Design the plunger that carries a cam's push to a clamping pad in a tool post. Distances run outward from the cam's axis. The cam is a 29 mm eccentric whose surface moves between 13.5 and 15.5.

The plunger slides in a stepped bore, 16 mm up to 19, 16.4 from there to 24.5 and 12 mm from there to 28.3, and is put in from the cam's side. A return spring, 15 mm outside and 13 inside, sits against the step at 24.5 and needs 6 mm of length at full stroke.

The pad is 8 mm thick, with its face at 36.5 when the cam is low. Its back has a recess 12.1 x 9.1 mm, 1.2 deep, with R2 corners, which must stop the plunger turning. An M5 screw through the pad reaches 6.5 mm in. The push is 3.6 kN, 9 at worst, with about a tenth of it sideways from the cam. Greased. Two per post, 6,000 a year.

The length follows from the pad: its recess floor lies at 36.5 - 8 + 1.2 = 29.7 with the cam low, so the plunger is 29.7 - 13.5 = 16.2 mm long.

The cam rubs on a flat head, which I make 15.96 mm across so that it slides in the 16 mm bore and passes the sideways drag straight into it. At full stroke the spring leaves 24.5 - 15.5 - 6 = 3 mm for the head's thickness. The stem is 11.96 mm. Both are ground in line, with a run-out neck where they meet.

Line contact reaches about 780 N/mm2 at 3.6 kN and 1,230 at 9, so the part is turned from 16MnCr5 and case hardened. The thread is plugged meanwhile to stay tough.

Two flats, 9 mm apart and 1.5 long, fit the pad's recess. The M5 hole has 8 mm of thread and is drilled 10.5 deep, which leaves over 4 mm of solid metal behind the cam face.

CAD program (OpenSCAD, mm):

```openscad
// Follower, the plunger. Origin in the middle of the face that the cam rubs; z runs outward, to the pad.

$fn = 96;

land = 36.5;              // cam's axis to the pad's face, with the cam low
edge = 0.5;               // broken edges
guide_d = 12;             // bores for the follower's stem and head, ground in line
chamber_d = 16;
run_play = 0.04;          // follower in its bores, on the diameter
cam_d = 29;
throw = 1;
pad_t = 8;
screw_d = 5;
screw_pitch = 0.8;
key_af = 9;               // two flats on the follower's end
key_len = 1.5;
key_depth = 1.2;
follower_len = land - pad_t + key_depth - (cam_d / 2 - throw);
stem_d = guide_d - run_play;
follower_head_d = chamber_d - run_play;     // the head guides too, and takes the cam's drag
follower_head_t = 3;
follower_thread = 8;
follower_depth = 10.5;
neck_w = 2;               // run-out for the grinding wheel at a shoulder
neck_depth = 0.3;
neck_r = 0.8;
eps = 0.01;

// Blind hole from z = 0 down, with the drill's point, the thread and a countersunk mouth.
module tapped_hole(d, pitch, thread, depth) {
    drill_r = (d - pitch) / 2;
    rotate_extrude()
        polygon([
            [0, eps],
            [d / 2 + edge / 2 + eps, eps],
            [d / 2, -edge / 2],
            [d / 2, -thread],
            [drill_r, -thread],
            [drill_r, -depth],
            [0, -depth - drill_r / tan(59)]
        ]);
}

// (radius, z) along the groove for the grinding wheel, from a shoulder upward,
// with a radius in the corner.
function run_out(d, shoulder) =
    let (root = d / 2 - neck_depth)
    concat(
        [for (i = [0 : 24])
            let (a = 270 - 90 * i / 24)
            [root + neck_r + neck_r * cos(a), shoulder + neck_r + neck_r * sin(a)]],
        [[root, shoulder + neck_w],
         [d / 2, shoulder + neck_w + neck_depth]]
    );

module turned_body() {
    rotate_extrude()
        polygon(concat(
            [[0, 0],
             [follower_head_d / 2 - edge, 0],
             [follower_head_d / 2, edge],
             [follower_head_d / 2, follower_head_t]],
            run_out(stem_d, follower_head_t),
            [[stem_d / 2, follower_len - edge],
             [stem_d / 2 - edge, follower_len],
             [0, follower_len]]
        ));
}

module follower() {
    difference() {
        turned_body();

        // flats
        translate([0, 0, follower_len - key_len])
            linear_extrude(key_len + eps)
                difference() {
                    circle(d = chamber_d);
                    square([chamber_d + 2 * eps, key_af], center = true);
                }

        translate([0, 0, follower_len])
            tapped_hole(screw_d, screw_pitch, follower_thread, follower_depth);
    }
}

follower();
```
